Customers want to hang a light accessory on the side of their chocolate spinning machine, so each side wall needs an M10 fixing point; it is not for lifting the machine. The wall is a 1.9 mm steel sheet, 400 mm wide and 750 mm high along its slope. The point lies 185 mm from the wall's centre line and 722 mm up the slope, above a door whose upper edge is at 694 mm. The fan's air and live wiring are behind the wall, so no screw may come through. The outside is wiped down every day. Forty a year.

A sheet of 1.9 mm can't hold an M10 thread, and a nut behind it would leave a hole into the pedestal. I weld on a turned boss of S235 with a blind thread instead.

It is 25 mm across, which leaves 7.5 mm of steel round the thread and room for the weld: the wall's edge is 15 mm from its centre. The length of 20 mm follows from the hole. The thread is 11 mm deep, the drill goes to 15.5 mm and its point to 18, so 2 mm of steel still closes the bottom. A 1.5 mm chamfer takes the sharp edge off the outer end, where a cloth would catch. It is turned, tapped and parted off the bar in one go, then powder coated with the pedestal.

The part in CadQuery (millimetres):

```python
"""Side boss. Tapped for a light accessory; the machine is lifted under its base."""

from math import radians, tan
import cadquery as cq

TAP_DRILL = {4: 3.3, 5: 4.2, 6: 5.0, 8: 6.8, 10: 8.5, 12: 10.2, 16: 14.5}
SIDE_BOSS_D = 25
SIDE_BOSS_H = 20
SIDE_BOSS_THREAD = (11, 15.5)


def tapped_hole(size, thread, drill):
    """A blind tapped hole down from z = 0, with the drill's point."""
    core = TAP_DRILL[size] / 2
    return (
        cq.Workplane("XZ")
        .polyline([
            (0, 0),
            (size / 2, 0),
            (size / 2, -thread),
            (core, -thread),
            (core, -drill),
            (0, -drill - core * tan(radians(31))),
        ])
        .close()
        .revolve(360, (0, 0, 0), (0, 1, 0))
    )


result = (
    cq.Workplane("XY")
    .circle(SIDE_BOSS_D / 2)
    .extrude(SIDE_BOSS_H)
    .faces(">Z")
    .edges()
    .chamfer(1.5)
    .cut(tapped_hole(10, *SIDE_BOSS_THREAD).translate((0, 0, SIDE_BOSS_H)))
)
```
